The rotor core of a ten-pole motor comes in two packs of 42 sheets, each 0.5 mm thick. This sheet closes a pack. Its neighbours in the pack grip each other by five pegs, 1.62 mm across and 0.25 mm high, at radius 27; the last pegs point at this sheet.

The packs meet end to end in mid-rotor and must not hook into each other. Their magnets have to stand 3° apart, although one straight groove in the shaft, 4 mm wide with its floor at radius 12.4, keys both. The shaft is 28.035 mm across and the packs are pressed on.

Each magnet has a flat base 20 mm wide, to lie 35 mm from the axis. The whole rotor passes 21.5 N m at peak. 60,000 a year, and there is no money for a tool of its own.

With no tool of its own, this has to be the ordinary rotor sheet with one punch set differently. It is stamped from M400-50A. Where the other sheets are half-sheared into pegs, the die pierces five 1.6 mm holes right through. They grip the last pegs, which rise only 0.25 mm into the 0.5 mm sheet, so the outer face stays flat and the packs don't hook.

The outline has ten flat beds, 20.2 mm wide at 35 mm from the centre, with a low rib between each pair to place the magnets.

The bore is 28 mm, for a 0.035 mm press fit. A tab 3.9 mm wide reaches into the shaft's groove and stops 0.2 mm above its floor. It sits 1.5° off a pole's centre. Turning one pack over puts that offset on the other side, which gives the 3°.

Ten 7 mm holes at radius 23 take out steel and leave 8.5 mm behind the magnets.

CAD program (build123d, mm):

```python
"""Rotor end lamination."""

from math import cos, pi, radians, sin
from build123d import *

SHEET = 0.5
DIMPLE_D = 1.6
POLES, SKEW = 10, 3
CORE_BORE, CORE_FLAT, CORE_RIB, CORE_HOLE, CORE_HOLE_R = 28, 35, 1, 7, 23
CORE_DIMPLE_R = 27
CORE_KEY_W, CORE_KEY_FLOOR, CORE_KEY_PLAY = 4, 12.4, 0.1  # the shaft's groove for the laminations' tabs
MAGNET_W = 20
MAGNET_T = 4.15


def polar(radius, angle):
    return radius * cos(radians(angle)), radius * sin(radians(angle))


CORE_DIMPLES = [polar(CORE_DIMPLE_R, 720 / POLES * k + 180 / POLES) for k in range(POLES // 2)]


def core_outline():
    with BuildSketch() as face:
        Circle(CORE_FLAT / cos(pi / POLES) + CORE_RIB / 2)
        with PolarLocations(CORE_FLAT, POLES):  # a bed for each magnet, between two ribs
            Rectangle(MAGNET_T, MAGNET_W + 0.2, align=(Align.MIN, Align.CENTER), mode=Mode.SUBTRACT)
        with PolarLocations(CORE_HOLE_R, POLES):
            Circle(CORE_HOLE / 2, mode=Mode.SUBTRACT)
        Circle(CORE_BORE / 2, mode=Mode.SUBTRACT)
        # The tab lies half the skew off a pole, so that turning the second pack over skews it
        with PolarLocations(CORE_KEY_FLOOR + 2 * CORE_KEY_PLAY, 1, SKEW / 2):
            RectangleRounded(CORE_KEY_W, CORE_KEY_W - CORE_KEY_PLAY, 0.4, align=(Align.MIN, Align.CENTER))
    return face.face()


face = core_outline()
dimples = CORE_DIMPLES

with BuildPart() as sheet:
    extrude(face, amount=SHEET, dir=(0, 0, 1))
    with Locations(dimples):
        Cylinder(DIMPLE_D / 2, 4 * SHEET, mode=Mode.SUBTRACT)

result = sheet.part
```
